This part closes the outer side of a wheelchair's gearbox and carries the outer ends of two shafts. Datum: the wheel's axis on the joint face; coordinates are (rearward, up), depth outward.

The case's rim runs from -54 to 104 rearward and from -66 to 54 up, with rounded corners. It has M4 threads at (-17, 46), (-49, -2), (-18, -54), (34, -58), (86, -50), (80, 44), and 4 mm dowels at (42, 45), (14, -56).

The output shaft at (0, 0) has a 6204 bearing (47 × 14 mm) that starts at the joint. Outside it, a 25 × 40 × 7 mm seal runs on a 25 mm sleeve. The turning wheel hub, 38 mm across, begins 26 mm out. From 86.5 mm off the axis the wheel's clamp ring turns over the cover, 20 mm out, and the heads of its screws stand 17.25 mm out. The pinion shaft at (56.4, -20.5) ends in a 6001 bearing (28 × 8 mm). Peak radial loads are 6.5 kN and 3 kN.

The box holds grease and is opened for repair. Ten a year.

The cover is a bearing carrier first, so it is milled from 6061-T6 plate in two set-ups, with both bearing seats cut from the joint side.

Twelve millimetres are enough for the pinion's bearing, but not for the output bearing and its seal. A 60 mm boss rises to 25 mm there, 1 mm short of the wheel hub. The rest stays at 12 mm: the 4 mm heads of the cover's screws then reach 16 mm, and the clamp ring's screws pass them by 1.25 mm. The output bearing's wall is 6.5 mm thick, and 6.5 kN on 47 × 14 mm is only 10 MPa.

Both seats are 0.15 mm deeper than their bearings, which gives each shaft its end play, and 0.01 mm over size, so the cover slides on. The seal goes in from inside against a 1.5 mm lip, so it can't creep out toward the wheel. The pinion's seat is blind and needs no seal.

Two reamed holes find the dowels, and six clearance holes take the screws. The joint is sealed with liquid gasket, which sticks, so two M5 threads serve to jack the cover off.

The part in FreeCAD (millimetres):

```python
"""Left gear cover."""

import math

import FreeCAD as App
import Part
from FreeCAD import Vector

CLEAR = {2.2: 2.6, 2.5: 3, 2.9: 3.4, 3: 3.4, 4: 4.5, 5: 5.5, 6: 6.6, 8: 9}
SLIP, LEAD_IN = 0.01, 0.6  # the gearbox's outer rings slide into their seats (H7), each over a chamfer
END_PLAY = 0.15  # of each gear shaft between its bearings' shoulders


def polar(r, angle, centre=(0, 0)):
    return centre[0] + r * math.cos(math.radians(angle)), centre[1] + r * math.sin(math.radians(angle))


MODULE = 2
PINION_TEETH = 20
GEAR_TEETH = 40
COVER_T = 12
CASE_REAR = 104
CASE_OUTLINE = [(-54, 54, 53), (-54, -66, 53), (CASE_REAR, -66, 45), (CASE_REAR, 54, 4)]
PINION_DROP = 20  # degrees below the axle
PINION_AT = polar(MODULE * (PINION_TEETH + GEAR_TEETH) / 2, -PINION_DROP)
WHEEL_POCKET_AT = (73, 11)
SHAFT_POCKET = (51, 13)
CASE_SEATS = [((0, 0), 35 + SLIP, 28, SHAFT_POCKET[1]), (PINION_AT, 28 + SLIP, 22, WHEEL_POCKET_AT[1])]  # 6003 and 6001: place, seat, relief, mouth
COVER_BOSS, OUTPUT_SEAT, SEAL_SEAT, SEAL_LIP = (60, 25), (47 + SLIP, 14 + END_PLAY), (40, 23.5), 32  # 6204, and a 25 x 40 x 7 seal against a lip
PINION_SEAT = 8 + END_PLAY
COVER_SCREWS, CASE_DOWELS, JACK_HOLES = [(-17, 46), (-49, -2), (-18, -54), (34, -58), (86, -50), (80, 44)], [(42, 45), (14, -56)], [(60, 40), (-2, -56)]


def rounded(points):
    """A face through square corners (x, y, radius)."""
    arcs = []
    for i, (x, y, r) in enumerate(points):
        corner = Vector(x, y, 0)
        before = (Vector(*points[i - 1][:2], 0) - corner).normalize()
        after = (Vector(*points[(i + 1) % len(points)][:2], 0) - corner).normalize()
        middle = corner + (before + after) * (r * (1 - math.sqrt(0.5)))
        arcs.append((corner + before * r, middle, corner + after * r))
    edges = []
    for i, (start, middle, end) in enumerate(arcs):
        edges.append(Part.Arc(start, middle, end).toShape())
        edges.append(Part.LineSegment(end, arcs[(i + 1) % len(arcs)][0]).toShape())
    return Part.Face(Part.Wire(edges))


def drill(shape, at, d, depth):
    """Cuts a hole upwards from a point."""
    return shape.cut(Part.makeCylinder(d / 2, depth, Vector(*at)))


def seat(shape, at, d, depth):
    """Cuts a bearing or seal seat with its lead-in chamfer."""
    lead_in = Part.makeCone(d / 2 + LEAD_IN, d / 2, LEAD_IN, Vector(*at))
    return drill(shape, at, d, depth).cut(lead_in)


cover = rounded(CASE_OUTLINE).extrude(Vector(0, 0, COVER_T))
cover = cover.fuse(Part.makeCylinder(COVER_BOSS[0] / 2, COVER_BOSS[1])).removeSplitter()

cover = seat(cover, (0, 0, 0), *OUTPUT_SEAT)
cover = seat(cover, (0, 0, OUTPUT_SEAT[1]), SEAL_SEAT[0], SEAL_SEAT[1] - OUTPUT_SEAT[1])
cover = drill(cover, (0, 0, 0), SEAL_LIP, COVER_BOSS[1])

at, pinion_seat, relief, _ = CASE_SEATS[1]
cover = seat(cover, (*at, 0), pinion_seat, PINION_SEAT)
cover = drill(cover, (*at, PINION_SEAT), relief, 0.5)

for points, d in ((COVER_SCREWS, CLEAR[4]), (CASE_DOWELS, 4.02), (JACK_HOLES, 5)):
    for x, y in points:
        cover = drill(cover, (x, y, 0), d, COVER_T)

result = cover.removeSplitter()
Part.show(result)
```
